The moving column of a press-tending robot hangs on this part, which rides up and down on two rails. Take the middle of its lower edge as zero, y across and z up. Behind it are four rail blocks centred at y ±85, z 45 and 195, each with M6 threads 8 mm deep on a 35 × 35 mm square, and a ball-nut bracket with M8 threads at y ±42, z 87 and 111. In front lies the column's flat back, 8 mm thick, held by M10 × 25 screws at y ±121, z 25, 120 and 215, and located by 8 mm dowels at (−121, 72) and (121, 168). The column weighs 940 N, the screw pushes with up to 3,900 N, and run-ons twist the column about the vertical with 1.2 kN m or push it forwards with 4.6 kN at z 920. 200 a year.

Because it rises with every stroke, I mill it from aluminium 6061-T6. At 270 × 240 × 20 mm, less its holes, it weighs 3.4 kg, where steel would weigh 10 kg.

The twist goes through the two rails 170 mm apart: 1.2 / 0.17 = 7 kN a rail, or 3.5 kN a block. The push puts 4.6 × 875 / 150 = 27 kN on the upper two blocks, and about 7 kN on each top M10, which has 17 mm of thread.

All the heads that face the column are sunk, so its back lies flat. The sixteen M6 heads go 6.5 mm deep, which leaves 13.5 mm under them, and a 20 mm screw then enters the block by 6.5 mm and cannot bottom. The M8 heads go 9 mm deep and leave 11 mm.

The dowel holes are 0.02 mm under size and grip their dowels, so the column can come off and return to the same place.

CAD program (CadQuery, mm):

```python
"""Lift plate."""

import cadquery as cq

CLEAR = {3: 3.4, 4: 4.5, 5: 5.5, 6: 6.6, 8: 9, 10: 11, 12: 13.5}  # ISO 273 medium
SINK = {4: (8, 4.5), 5: (10, 5.5), 6: (11, 6.5), 8: (15, 9), 10: (18, 11)}  # DIN 974 counterbore and depth
TIGHT = 0.02


def grid(xs, ys):
    return [(x, y) for x in xs for y in ys]


def pair(value, middle=0):
    return middle - value, middle + value


R25_SCREW = 6
R25_ALONG = 35
R25_ACROSS = 35
RAIL_Y = 85
NUT_Z = 144
BRACKET_BOLTS = grid(pair(42), (13, 37))
SLIDE_T = 20
SLIDE_W = 270
SLIDE_Z = 70
SLIDE_H = 240
BLOCK_Z = (45, 195)
SLIDE_BOLTS, SLIDE_DOWELS = grid(pair(121), (25, 120, 215)), [(-121, 72), (121, 168)]
LIFT_BLOCK_BOLTS = [(y + a, z + b) for y, z in grid(pair(RAIL_Y), BLOCK_Z) for a, b in grid(pair(R25_ACROSS / 2), pair(R25_ALONG / 2))]
SLIDE_BRACKET_BOLTS = [(y, z + NUT_Z - SLIDE_Z) for y, z in BRACKET_BOLTS]

result = (
    cq.Workplane("XY")
    .box(SLIDE_T, SLIDE_W, SLIDE_H, centered=(False, True, False))
    .copyWorkplane(cq.Workplane("YZ", origin=(SLIDE_T, 0, 0)))
    .pushPoints(LIFT_BLOCK_BOLTS)
    .cboreHole(CLEAR[R25_SCREW], *SINK[R25_SCREW])
    .pushPoints(SLIDE_BRACKET_BOLTS)
    .cboreHole(CLEAR[8], *SINK[8])
    .pushPoints(SLIDE_BOLTS)
    .hole(10)
    .pushPoints(SLIDE_DOWELS)
    .hole(8 - TIGHT)
)
```
